- Job: the endless cutting band of a horizontal metal-cutting bandsaw, for steel profiles with 20 to 110 mm of steel in the cut.
- Runs on two 500 mm wheels; loop length 4400 mm.
- Heights from the back edge: tooth tips at 34 mm; wheel rims and side guides touch the faces up to 28 mm. The guides take 1.1 mm thickness. Fixed guides bear on the back edge.
- A removable tooth cover grips the faces at 23 to 26 mm and leaves 2.4 mm across the teeth.
- Loads: 10 kN tension in each run plus 1.5 kN cutting pull and 1 kN feed, bending over both wheels every lap, at up to 90 m/min.
- The slot it cuts is at most 2.0 mm wide, and the band must not bind in it. No steady howl.
- Ships folded in a 600 x 550 mm carton and must spring open undamaged.
- 3,000 a year.

Wheel bending (461 MPa) and pull (333 MPa) call for a tough back, while cutting steel calls for hard tips. So the band is spring steel strip with a 1.2 mm M42 edge, bought annealed. Its teeth are milled and set while it is soft, as hard M42 would crack in setting; then the strip is hardened and tempered, to 48 HRC in the back and 67 HRC at the tips.

Gullets 1.7 to 2.6 mm deep pass right through the hard edge, leaving separate tips on an unbroken back. Pitches of 4.2 to 6.4 mm keep at least three teeth in an unbroken 20 mm cut, and their variation breaks up the beat. Exactly 119 groups of seven close the loop.

Six teeth in seven lean 0.3 mm to alternate sides. That gives a 1.7 mm slot, and the teeth still fit inside the cover. The lean begins 2.6 mm below the tips, clear of the guides.

The butt weld lies in a gullet floor, where no M42 is left. The back edge is fully rounded for its guides. Folded into three rings, the tightest arc of 193 mm radius sees 598 MPa, against a yield of about 1450 MPa.

The part in build123d (millimetres):

```python
"""Band. One length of bimetal strip, toothed and set, butt welded into a loop at x = 0 and dressed flush there.

In the flat, x runs in the cutting direction, y from the band's middle to the teeth, z inward.
The back edge, from which the brief gives heights, is at y = -17.
"""

from itertools import accumulate, pairwise
from math import cos, degrees, radians, sin, tan
from build123d import *

LENGTH, WIDTH, THICK = 4400, 34, 1.1
TIP_LINE = WIDTH / 2
GROUPS = 119  # a whole number, so the pattern runs on across the joint
GROUP = LENGTH / GROUPS
PITCHES = (6.4, 6.0, 5.2, 4.8, 4.2, 4.7, 5.7)
SIDES = (0, 1, -1, 1, -1, 1, -1)  # one straight tooth, then left and right in turn
SET, SET_DEPTH = 0.3, 2.6  # each side, for a kerf of 1.7, bent from the deepest gullet's floor
RAKE, RELIEF, BACK_SLOPE = 5, 20, 45
LAND, GULLET_RADIUS = 0.3, 0.29  # shares of the pitch; the gullet comes out 0.4 of it deep
HONE = 0.05  # the flat on a cutting edge once it is run in
JOINT = 1.8  # ahead of a straight tooth, in the floor of its gullet
TIPS = list(accumulate((pitch * GROUP / sum(PITCHES) for pitch in PITCHES), initial=-JOINT))
GULLETS = [(tip, next_tip - tip) for tip, next_tip in pairwise(TIPS)]  # place and pitch
TEETH = [(n * GROUP + x, pitch, side) for n in range(-1, GROUPS) for (x, pitch), side in zip(GULLETS, SIDES)]
COIL = [(193, 2.9), (247, 1.1), (231, 0.6), (223, 2.7), (241, 2.1), (226, -0.4),
        (224, -0.5), (222, 0.0), (222, -2.2), (198, -2.0), (257, -2.3), (243, -1.2),
        (224, -2.1), (248, 0.2), (232, 0.2), (231, -0.1), (232, 0.6)]
ARC = LENGTH / len(COIL)
FLAT = 6


def along_arc(run, radius, skew):
    """The move from an arc's start: half a flat, a helix, half a flat."""
    lead = min(run, FLAT / 2)
    bent = min(run - lead, ARC - FLAT)
    turn, climb = degrees(bent * cos(radians(skew)) / radius), bent * sin(radians(skew))
    helix = Rot(Z=skew) * Pos(0, -climb, radius) * Rot(Y=-turn) * Pos(Z=-radius) * Rot(Z=-skew)
    return Pos(X=lead) * helix * Pos(X=run - lead - bent)


ARC_STARTS = list(accumulate(COIL, lambda at, arc: Plane(at * along_arc(ARC, *arc)).location, initial=Location()))


def on_band(x):
    """Where the flat's axes at x lie in the folded band."""
    n, run = divmod(x % LENGTH, ARC)
    return ARC_STARTS[int(n)] * along_arc(run, *COIL[int(n)])


def across(x):
    """The plane of the band's section at x."""
    return Plane(on_band(x) * Plane.YZ.location)


def stations(start, end, steps):
    return [start + (end - start) * n / steps for n in range(steps + 1)]


def gullet_corners(pitch):
    """From a tip down its rake face to the root, up the next tooth's back to the knee, and over its relief land."""
    tip, heel = Vector(0, TIP_LINE), Vector(pitch - HONE, TIP_LINE)
    knee = heel - Vector(1, tan(radians(RELIEF))) * LAND * pitch
    rake_face = Axis(tip, Vector(0, 1).rotate(Axis.Z, -RAKE))
    back = Axis(knee, Vector(1, 0).rotate(Axis.Z, BACK_SLOPE))
    return tip, rake_face.intersect(back), knee, heel


def gullet(pitch):
    tip, root, knee, heel = gullet_corners(pitch)
    above_tip, above_heel = tip + (tip - root) / 10, heel + (heel - knee) / 10
    with BuildPart() as room:
        with BuildSketch():
            with BuildLine():
                FilletPolyline(above_tip, root, knee, radius=GULLET_RADIUS * pitch)
                Polyline(knee, above_heel, above_tip)
            make_face()
        extrude(amount=THICK, both=True)
    return room.part


def band_section(lean):
    """A round back, flat faces, and a tooth that bends aside by lean."""
    back, root, half = THICK / 2 - TIP_LINE, TIP_LINE - SET_DEPTH, THICK / 2
    with BuildSketch() as section:
        with BuildLine():
            ThreePointArc((back, half), (-TIP_LINE, 0), (back, -half))
            for z in (-half, half):
                Line((back, z), (root, z))
                Bezier((root, z), (root + SET_DEPTH / 3, z), (TIP_LINE, z + lean))
            Line((TIP_LINE, lean - half), (TIP_LINE, lean + half))
        make_face()
    return section.sketch


def set_strip(start, end):
    """A stretch of strip whose edge leans most at the tips, so that the side of each tooth runs clear behind it."""
    leans = [(start, 0), *((x, side * SET) for x, _, side in TEETH if start < x < end), (end, 0)]
    with BuildPart() as strip:
        loft([across(x) * band_section(lean) for x, lean in leans], ruled=True)
    return strip.part


strip = set_strip

gullets, stretches = {pitch: gullet(pitch) for _, pitch in GULLETS}, []
for arc in pairwise(stations(-FLAT, LENGTH - FLAT, len(COIL))):
    starts = stations(*arc, GROUPS // len(COIL))
    for start, end, repeats in ((starts[0], starts[1], starts[:1]), (starts[1], starts[2], starts[1:-1])):
        with BuildPart() as stretch:
            add(strip(start, end))
            add([on_band(x) * gullets[pitch] for x, pitch, _ in TEETH if start - pitch < x < end], mode=Mode.SUBTRACT)
        stretches += [on_band(x) * on_band(start).inverse() * stretch.part for x in repeats]

result = stretches[0].fuse(*stretches[1:], glue=True)
```
